Design the link between a palletizing robot's shoulder and elbow; 400 a year. Datum: shoulder axis; X to elbow, Y left, Z up (mm).

- Shoulder gearbox: carrier Ø280 ending at Y −85, 16 M16 on Ø184. Its Ø376 case with screw heads reaches Y −52, its Ø330 nose Y −70.
- Elbow gearbox, X 1,350: carrier Ø216 ending at Y −162, 12 M16 on Ø164. Case Ø304 with screw heads reaches Y −145, nose Ø256 Y −148.
- Counterbalance eye, Ø96 x 42, at (5, −225, 195): pulls 41 kN, swinging up to 163°. Its pin enters at Y −292, Ø50, and ends in a Ø47 bush.
- Buffers of 70 x 26 press with up to 68 kN on faces of the link: (−22, −112, −218) facing back, (222, −154, 192) facing up, (1,150, −123, −34) facing down.
- Zeroing pins, Ø6 shanks: (224, −79, 0), (1,535, −152, 0). Their gauges sit in ears on the gearbox cases, which the link must clear as they swing past: with its feeler the shoulder's takes up radius 190 to 236 as far as Y −74, from 42° above X to 98° below; the elbow's takes up radius 154 to 197 as far as Y −147, from 139° above X to 19° below.
- One conduit needs shelter on its way to the elbow, one runs along the right in M10 clamps.

Shoulder moment: 10 kN m. Keep it light.

The link needs a closed section for stiffness, room for a conduit and little weight. That points to a hollow A356 casting. At 400 a year I have it sand cast on one long core, with a short core for each carrier's pilot, and heat treated to T6, then mill the hubs and pads.

The main wall is 22 mm. Each carrier is centred in a pilot 12 mm deep. The floors under the screw heads are 40 and 30 mm thick, and the M16 screws bear on washers.

The counterbalance eye runs in a 54 mm slot between two cheeks. The pin seats are 40 and 30 mm long. The inner one takes about 22 kN, or 22,000 / (47 x 30) = 16 MPa. The pull swings, so it works the cheeks' roots. A web under the eye ties the outer cheek to the hub, and a ramp eases the inner cheek's foot.

Each buffer meets a cast lug or pad. A window near the elbow lets the conduit out.

The model, in build123d:

```python
"""Link arm."""

import functools
import math
from collections import namedtuple
from build123d import *

LINK_L = 1350
FRONT = (1, 0, 0)
LEFT = (0, 1, 0)
RIGHT = (0, -1, 0)
UP = (0, 0, 1)
DOWN = (0, 0, -1)
PITCH = {3: 0.5, 4: 0.7, 5: 0.8, 6: 1, 8: 1.25, 10: 1.5, 12: 1.75, 16: 2, 20: 2.5, 24: 3}
CLEARANCE = {3: 3.4, 4: 4.5, 5: 5.5, 6: 6.6, 8: 9, 10: 11, 12: 13.5, 16: 17.5, 20: 22, 24: 26}
STOCK, DRAFT, LEAD_IN = 4, 2, 1  # machining stock and draft of the castings, chamfer of the seats


def along(at, way, x=None):
    """The place at a point whose Z points that way."""
    return Location(Plane(at, x_dir=x or (UP if abs(Vector(way).X) > 0.9 else FRONT), z_dir=way))


def point(frame, x=0, y=0, z=0):
    return tuple(round(v, 4) for v in (frame * Pos(x, y, z)).position)


def heading(frame, way=UP):
    return tuple(round(v, 6) for v in ((frame * Pos(*way)).position - frame.position).normalized())


def polar(radius, angle):
    return radius * math.cos(math.radians(angle)), radius * math.sin(math.radians(angle))


def circle_of(count, diameter, start=0):
    return [polar(diameter / 2, start + 360 * k / count) for k in range(count)]


Ring = namedtuple("Ring", "count size circle length")
Reducer = namedtuple("Reducer", "flange_d flange_t body_d back front out hub_d bore_d case_screws hub_screws pins module sun planet gear_w first")
REDUCERS = {
    "A1": Reducer(456, 90, 390, 20, 122, 140, 330, 112, Ring(18, 16, 424, 110), Ring(18, 16, 270, 50), 68, 2, 68, 46, 16, (2.5, 30, 118)),
    "A2": Reducer(376, 37, 330, 24, 67, 82, 280, 44, Ring(48, 12, 356, 55), Ring(16, 16, 184, 60), 52, 2, 15, 68, 14, None),
    "A3": Reducer(304, 47, 256, 32, 60, 74, 216, 40, Ring(44, 10, 284, 65), Ring(12, 16, 164, 50), 54, 1.5, 17, 71, 14, None),
    "A5": Reducer(206, 45, 168, 20, 58, 70, 136, 30, Ring(16, 8, 187, 60), Ring(10, 10, 100, 35), 48, 1.25, 20, 52, 10, None),
    "A6": Reducer(232, 40, 196, 32, 46, 56, 166, 67, Ring(16, 8, 214, 55), Ring(12, 8, 125, 35), 62, 1.5, 56, 28, 10, (2, 30, 70)),
}
A2_FACE_Y = -3
A3_FACE_Y = -88
Gauge = namedtuple("Gauge", "angle radius z")
GAUGES = {"A1": Gauge(240, 243, 126), "A2": Gauge(45, 224, 69), "A3": Gauge(139, 185, 57), "A5": Gauge(90, 126, 48), "A6": Gauge(90, 87, 66)}
FEELER = 2
FEELER_GAP = 1
NOTCH_H = 4
NOTCH_SHANK_D = 6
NOTCH_SHANK_L = 8
NOTCH_BACK = FEELER + FEELER_GAP + NOTCH_H  # from the ear to the face that the notch pin sits on
BUFFER_L = 70
BOX_Z = 36
BALANCER_Y = -225
LINK_ROWS = [
    (-58, -168, 168, -100, -140, -250, -312, 0.9, 0.42), (60, -180, 180, -100, -144, -257, -362, 0.88, 0.42),
    (200, -166, 166, -104, -166, -264, -386, 0.7, 0.42),
    (360, -143, 143, -113, -178, -275, -399, 0.65, 0.42), (580, -122, 122, -135, -186, -280, -408, 0.62, 0.42),
    (820, -113, 113, -150, -194, -278, -397, 0.62, 0.42),
    (1050, -118, 118, -157, -195, -267, -367, 0.68, 0.42), (1230, -137, 137, -157, -183, -248, -326, 0.84, 0.42),
    (1370, -147, 147, -157, -172, -226, -280, 0.94, 0.42),
    (1510, -146, 146, -157, -168, -198, -220, 0.95, 0.42),
]
LINK_WALL, LINK_EDGE = 22, 9
LINK_FOOT_Y, LINK_DISC_Y, LINK_FOOT_FLOOR_Y, LINK_HEAD_Y, LINK_HEAD_FLOOR_Y = -54, -153, -125, -150, -192
LINK_MOUTH_D, LINK_HEAD_POCKET_D = 262, 204
HEEL_PIN, HEEL_R, HEEL_SLOT, HEEL_FACE_Y = (5, 195), 62, 54, -292
HEEL_WEB, HEEL_WEB_GAP = [(30, 112), (70, 112), (210, 146), (210, 162), (30, 162)], 14  # the eye's grease nipple swings in the gap
HEEL_RAMP_D, HEEL_RAMP_L, HEEL_RAMP_H, HEEL_RAMP_ANGLE = 362, 80, 34, 14
LINK_LUG, LINK_PAD, LINK_STOP, LINK_SHOE_Z = (-33.5, -113), (222, -172, 192), (1150, -96), -34  # what meets the buffers
LINK_SPARE_FEET = [(560, -412, 0), (690, -409, 0)]  # for further clamps
LINK_WINDOW, LINK_CORE_HOLE = (1010, -292), (880, -132, 0)
ROD_EYE_D = 96
HEEL_PIN_D, HEEL_BUSH_D, HEEL_DEPTH = 50, 47, 124
HEEL_CHEEK = BALANCER_Y - HEEL_SLOT / 2 - HEEL_FACE_Y
CLAMP_STUD = 10
CLAMP_TAP = 19
LINK_SUPPLY_FEET = [(165, -388, 0), (1081, -368, 0)]
LINK_ARM_FOOT, LINK_POST = (1160, -305, -128), (0, LINK_FOOT_FLOOR_Y, 0)
EARTH_POINTS = {"base": Pos(-325, 80, BOX_Z), "column": along((-240, 170, 480), LEFT), "link arm": along((1215, -268, -130), DOWN),
                "forearm": along((330, 30, 68), LEFT)}


def turned(profile, at=Location(), blends=()):
    """A solid of revolution about Z from (radius, z) corners; blends are (corner, radius)."""
    with BuildPart() as part:
        with BuildSketch(Plane.XZ) as outline:
            Polygon(*profile, align=None)
            for corner, radius in blends:
                fillet(outline.vertices().sort_by_distance((*profile[corner], 0))[0], radius)
        revolve(axis=Axis.Z)
    return part.part.moved(at)


def sleeve(outer, inner, z0, z1, at=Location()):
    return turned([(inner / 2, z0), (outer / 2, z0), (outer / 2, z1), (inner / 2, z1)], at)


def boss(at, way, d, length, stock=STOCK):
    """A drafted cast boss whose finished face lies at that point."""
    crown = [(d / 2, stock / 2), (0, stock)] if stock else [(d / 2, 0), (0, 0)]
    return turned([(0, -length), (d / 2 + length * math.tan(math.radians(3 * DRAFT)), -length), *crown], along(at, way))


def faceted_section(row, edge, wall):
    """An outline across X with a flat crown, sloping facets and sides that are drafted both ways from z = 0."""
    x, bottom, top, left, crown_left, crown_right, right, *sides = row
    left, right, crown_left, crown_right = left - wall, right + wall, min(crown_left - wall / 2, left - wall - 6), crown_right + wall / 3
    lean = math.tan(math.radians(DRAFT))
    upper, lower = ([(x, left - abs(z) * sides[0] * lean, z * sides[0]), (x, crown_left, z), (x, crown_right, z),
                     (x, right + abs(z) * sides[1] * lean, z * sides[1])]
                    for z in (top - wall, bottom + wall))
    edges = []
    for half in ([(x, left, 0), *upper, (x, right, 0)], [(x, right, 0), *lower[::-1], (x, left, 0)]):
        half = [Vector(p) for p in half]
        last = half[0]
        for before, corner, after in zip(half, half[1:], half[2:]):
            start, end = (corner + (p - corner) * min(edge / (p - corner).length, 0.4) for p in (before, after))
            edges += [Edge.make_bezier(last, (last + start) / 2, start), Edge.make_bezier(start, corner, end)]
            last = end
        edges.append(Edge.make_bezier(last, (last + half[-1]) / 2, half[-1]))
    return Wire(edges)


def faceted_body(rows, edge, wall=0):
    return Solid.make_loft([faceted_section(row, edge, wall) for row in rows])


Cut = namedtuple("Cut", "kind name spots way d depth pitch cored through length")


def cut(kind, name, at, d, depth, spots=((0, 0),), pitch=0, cored=0, through=False, length=0):
    """kind: "face" (clears depth above the place), "seat", "pocket", "drill", "ream" or "tap"."""
    return Cut(kind, name, [point(at, x, y) for x, y in spots], heading(at), d, depth, pitch or (PITCH[d] if kind == "tap" else 0), cored,
               through, length)


def cutter(c):
    r = c.d / 2
    if c.length:
        with BuildPart() as oblong_face:
            with BuildSketch():
                RectangleRounded(c.length, c.d, 50)
            extrude(amount=c.depth)
        return oblong_face.part
    if c.kind == "face":
        return sleeve(c.d, 0, 0, c.depth)
    if c.kind == "seat":
        return turned([(0, -c.depth), (r, -c.depth), (r, -LEAD_IN), (r + LEAD_IN, 0), (0, 0)])
    if c.kind == "tap" and not c.through:
        core, end = r - c.pitch / 2, -c.depth - 2 * c.pitch
        return turned([(0, end), (core, end), (core, -c.depth), (r, -c.depth), (r, 0.1), (0, 0.1)])
    return sleeve(c.d, 0, -c.depth, 0)


def machine(cuts):
    """Cuts a table of machined features into the part that is being built."""
    for kinds in (("face",), ("seat", "pocket"), ("drill", "ream", "tap")):
        tools = [tool.moved(along(spot, c.way)) for c in cuts if c.kind in kinds for tool in [cutter(c)] for spot in c.spots]
        if tools:
            add(tools, mode=Mode.SUBTRACT)


def ring_spots(ring):
    return circle_of(ring.count, ring.circle, 180 / ring.count)


FLIP = Rot(180, 0, 0)


def hub_cuts(axis, face, face_d, pilot, floor, floor_d, floor_spots=((0, 0),)):
    """What a link takes where it is screwed to a reducer's carrier: face, pilot, screw ring, and the floor under the heads."""
    r = REDUCERS[axis]
    heads = face * Pos(0, 0, -floor) * FLIP
    return [
        cut("face", f"{axis} hub face", face, face_d, STOCK + 1, cored=r.hub_d - 3 * STOCK),
        cut("seat", f"{axis} carrier pilot", face, r.hub_d, pilot, cored=r.hub_d - 3 * STOCK),
        cut("drill", f"{axis} carrier screws", face * Pos(0, 0, -pilot), CLEARANCE[r.hub_screws.size], floor - pilot + STOCK,
            ring_spots(r.hub_screws), through=True),
        cut("face", f"{axis} screw floor", heads, floor_d, STOCK + 1, floor_spots),
    ]


def notch_cuts(seat, face_d=0):
    """The hole for a notch pin, and the spot face round it."""
    return [*[cut("face", "notch pin", seat, face_d, STOCK + 1)] * bool(face_d),
            cut("ream", "notch pin", seat, NOTCH_SHANK_D, NOTCH_SHANK_L + 1)]


def cored_seat(face, d, depth):
    """The drafted hollow that a casting has where a seat is bored later."""
    return turned([(0, STOCK - depth), (d / 2 - 1.5 * STOCK, STOCK - depth), (d / 2 - STOCK, STOCK + 1), (0, STOCK + 1)], face)


def pad_cuts(name, places, d, size, depth, stock=STOCK + 1):
    """A spot face with a tapped hole at each place."""
    return [c for at in places for c in (cut("face", name, at, d, stock), cut("tap", name, at, size, depth))]


LINK_FOOT, LINK_HEAD = along((0, LINK_FOOT_Y, 0), LEFT), along((LINK_L, LINK_HEAD_Y, 0), LEFT)
FOOT_PILOT = LINK_FOOT_Y - A2_FACE_Y + REDUCERS["A2"].out
FOOT_RECESS = LINK_FOOT_Y - A2_FACE_Y + REDUCERS["A2"].front + 3
HEAD_PILOT = LINK_HEAD_Y - A3_FACE_Y + REDUCERS["A3"].out
HEEL_SEAT = along((HEEL_PIN[0], HEEL_FACE_Y, HEEL_PIN[1]), RIGHT)
HEEL_SCREWS = circle_of(3, 65)
FOOT_NOTCH = along((GAUGES["A2"].radius, A2_FACE_Y - GAUGES["A2"].z - NOTCH_BACK, 0), LEFT)  # under its gauge with the link 45 degrees up
HEAD_NOTCH = along((LINK_L + GAUGES["A3"].radius, A3_FACE_Y - GAUGES["A3"].z - NOTCH_BACK, 0), LEFT)  # under its gauge with the forearm bent 139 degrees down from the link
LINK_CUTS = [
    *hub_cuts("A2", LINK_FOOT, REDUCERS["A2"].flange_d + 6, FOOT_PILOT, LINK_FOOT_Y - LINK_FOOT_FLOOR_Y,
              REDUCERS["A2"].hub_screws.circle + 34),
    cut("pocket", "room for the A2 case", LINK_FOOT, REDUCERS["A2"].body_d + 6, FOOT_RECESS, cored=REDUCERS["A2"].hub_d - 3 * STOCK),
    *hub_cuts("A3", LINK_HEAD, REDUCERS["A3"].flange_d + 6, HEAD_PILOT, LINK_HEAD_Y - LINK_HEAD_FLOOR_Y, LINK_HEAD_POCKET_D - 8),
    cut("face", "heel pin face", HEEL_SEAT, 84, 30),
    cut("seat", "heel pin seat", HEEL_SEAT, HEEL_PIN_D, HEEL_CHEEK + 2),
    cut("seat", "heel bush seat", HEEL_SEAT * Pos(0, 0, -HEEL_CHEEK - HEEL_SLOT), HEEL_BUSH_D, HEEL_DEPTH - HEEL_CHEEK - HEEL_SLOT),
    cut("tap", "heel pin screws", HEEL_SEAT, 6, 17, HEEL_SCREWS),
    *notch_cuts(FOOT_NOTCH, 34),
    *notch_cuts(HEAD_NOTCH, 34),
    cut("tap", "clamp post", along(LINK_POST, RIGHT), 12, 20),
    *pad_cuts("supply clamp", [along(at, RIGHT) for at in LINK_SUPPLY_FEET], 44, CLAMP_STUD, CLAMP_TAP),
    cut("tap", "arm clamp", along(LINK_ARM_FOOT, DOWN), CLAMP_STUD, CLAMP_TAP),
    *pad_cuts("earth screw", [EARTH_POINTS["link arm"]], 34, 8, 18),
    cut("tap", "hole in the stop pad", Pos(*LINK_PAD), 8, 14, [(-24, 22)]),
]


def heel_ramp():
    """On the hub's face, along the rim of the mouth."""
    seat = Pos(0, LINK_DISC_Y + 1, 0) * Rot(0, -HEEL_RAMP_ANGLE, 0)
    with BuildPart() as ramp:
        with BuildSketch(Plane(seat)):
            Polygon((-HEEL_RAMP_L, 0), (0, -HEEL_RAMP_H), (HEEL_RAMP_H, -HEEL_RAMP_H), (HEEL_RAMP_H, 0), align=None)
        extrude(amount=HEEL_RAMP_D, dir=heading(seat))
        add(sleeve(HEEL_RAMP_D, LINK_MOUTH_D + 4, 0, HEEL_RAMP_H + 1, along(point(seat), RIGHT)), mode=Mode.INTERSECT)
    return ramp.part


@functools.cache
def link_skin():
    foot_r, head_r = REDUCERS["A2"].flange_d / 2, REDUCERS["A3"].flange_d / 2
    with BuildPart() as heel:
        with BuildSketch(Plane.XZ.offset(140)) as side:
            x, z = HEEL_PIN
            Polygon((x - HEEL_R - 9, 0), (x + 135, 0), (x + 128, z - 30), (x + 38, z + HEEL_R), (x - HEEL_R, z + HEEL_R), align=None)
            fillet(side.vertices().group_by(Axis.Y)[-1], HEEL_R)
        extrude(amount=220)
        with BuildSketch(Plane.YZ) as end:
            Polygon((-322, 0), (-147, 0), (-163, z + HEEL_R + 2), (-284, z + HEEL_R + 2), (-316, z - 50), align=None)
            fillet(end.vertices().filter_by(lambda v: v.Y > 1), 14)
        extrude(amount=200, both=True, mode=Mode.INTERSECT)
    with BuildPart() as skin:
        add(faceted_body(LINK_ROWS, LINK_EDGE))
        with BuildSketch(Plane.XZ):
            with Locations((LINK_L, 0)):
                Rectangle(200, 400, align=(Align.MIN, Align.CENTER))
                Circle(head_r - 2, mode=Mode.SUBTRACT)
        extrude(amount=400, mode=Mode.SUBTRACT)
        add(heel.part)
        with BuildSketch(Plane((HEEL_PIN[0], LINK_DISC_Y + 1, HEEL_PIN[1]), x_dir=FRONT, z_dir=(0, -1, -0.05))):  # behind the heel bush
            Circle(27)
            Polygon((-27, 0), (-29, -40), (29, -40), (27, 0), align=None)
        extrude(amount=20)
        add(turned([(0, STOCK), (foot_r, STOCK), (foot_r, LINK_DISC_Y - LINK_FOOT_Y), (0, LINK_DISC_Y - LINK_FOOT_Y)], LINK_FOOT,
                   [(2, 10)]))
        add(heel_ramp())
        add(turned([(0, STOCK), (head_r, STOCK), (head_r, -46), (0, -46)], LINK_HEAD, [(2, 8)]))
        add(turned([(0, -80), (34, -80), (30, -2), (0, 0)], along((*LINK_STOP, 0), LEFT), [(2, 14)]))  # A3 stop
        with BuildSketch():  # its flat shoe
            with Locations((LINK_STOP[0], LINK_STOP[1] - 11)):
                RectangleRounded(BUFFER_L + 4, 70, 5, align=(Align.CENTER, Align.MAX))
        extrude(amount=LINK_SHOE_Z, taper=DRAFT)
        with BuildSketch(Plane.XY.offset(LINK_PAD[2] - 70)):  # rear A2 stop
            with Locations(LINK_PAD[:2]):
                RectangleRounded(80, 76, 10)
        extrude(amount=70, taper=4)
        for levels in (((-160, 44, 76), (-236, 34, 70)), ((-150, 125, 30), (-230, 30, 24))):  # front A2 stop, and its rib
            for z, length, width in levels:
                with BuildSketch(Plane((LINK_LUG[0] - z * math.tan(math.radians(3)) + 4 * (width < 50), LINK_LUG[1], z))):
                    RectangleRounded(length, width, 4, align=(Align.MIN, Align.CENTER))
            loft()
        for notch in (FOOT_NOTCH, HEAD_NOTCH):  # the lugs of the notch pins
            add([boss(point(notch, 14, 0, -15), FRONT, 26, 58, 2), boss(point(notch), LEFT, 16, 14)])
        with BuildSketch(Plane(Pos(LINK_L, -186, 0) * Rot(0, 34, 0)).offset(head_r - 12)):  # the flat on the head
            Rectangle(100, 58)
        extrude(amount=16, taper=42)
        add([boss(at, RIGHT, 36, 16) for at in LINK_SUPPLY_FEET])
        add([boss(LINK_ARM_FOOT, DOWN, 32, 70, 0), boss(point(EARTH_POINTS["link arm"]), DOWN, 26, 36)])
        add([boss(at, RIGHT, d, 14) for at, d in zip(LINK_SPARE_FEET, (40, 28))])
    return skin.part


@functools.cache
def link_room():
    """The hollow, with the arched mouth and the fork at the foot, the screw pockets and the conduit's window."""
    with BuildPart() as room:
        add(faceted_body(LINK_ROWS[:-1], LINK_EDGE, LINK_WALL))
        add(sleeve(REDUCERS["A3"].flange_d - 20, 0, LINK_HEAD_FLOOR_Y - LINK_HEAD_Y - STOCK, 0, LINK_HEAD), mode=Mode.SUBTRACT)
        add(sleeve(REDUCERS["A2"].flange_d + 20, 0, LINK_DISC_Y - LINK_FOOT_Y, 0, LINK_FOOT), mode=Mode.SUBTRACT)
        with BuildSketch(Plane.XZ):
            with Locations(HEEL_PIN):
                Circle(HEEL_R + 6)
        extrude(amount=400, mode=Mode.SUBTRACT)
        with BuildSketch(Plane.XZ.offset(-LINK_DISC_Y)):
            Circle(LINK_MOUTH_D / 2)
            Polygon((-75, -200), (10, -200), (40, -100), (-20, 110), (-75, 190), align=None)
        extrude(amount=260, dir=RIGHT)
        with BuildSketch(Plane.XY.offset(100)):
            with Locations((10, BALANCER_Y)):
                RectangleRounded(220, HEEL_SLOT, 16)
        extrude(amount=170)
        with BuildSketch(Plane.XZ):
            Polygon(*HEEL_WEB, align=None)
            Circle(LINK_MOUTH_D / 2, mode=Mode.SUBTRACT)
            with Locations(HEEL_PIN):
                Circle(ROD_EYE_D / 2 + HEEL_WEB_GAP, mode=Mode.SUBTRACT)
        extrude(amount=400, mode=Mode.SUBTRACT)
        add(heel_ramp(), mode=Mode.SUBTRACT)
        add(sleeve(LINK_MOUTH_D, 0, STOCK, 40, along((0, LINK_FOOT_FLOOR_Y, 0), RIGHT)))
        add(sleeve(LINK_HEAD_POCKET_D, 0, STOCK, 150, along((LINK_L, LINK_HEAD_FLOOR_Y, 0), RIGHT)))
        with BuildSketch(Plane.XY.offset(-40)):
            with Locations(LINK_WINDOW):
                SlotOverall(224, 88)
        extrude(amount=-100, taper=DRAFT)
        add(sleeve(40, 0, -60, 0, along(LINK_CORE_HOLE, LEFT)))
    return room.part


def link_hollows():
    """The cored pilots. The foot's rim is also cored out behind its two lugs, where it would be too thick to freeze soundly."""
    with BuildPart() as foot:
        add(cored_seat(LINK_FOOT, REDUCERS["A2"].hub_d, FOOT_PILOT))
        with BuildSketch(Plane(LINK_FOOT).offset(STOCK + 1)):
            with PolarLocations(REDUCERS["A2"].hub_d / 2 + 15, 2, 0, 180):
                SlotOverall(56, 20, rotation=90)
        extrude(amount=-42, taper=3)
    return [foot.part, cored_seat(LINK_HEAD, REDUCERS["A3"].hub_d, HEAD_PILOT)]


with BuildPart() as link:
    add(link_skin())
    add([link_room(), *link_hollows()], mode=Mode.SUBTRACT)
    machine(LINK_CUTS)

result = link.part
```
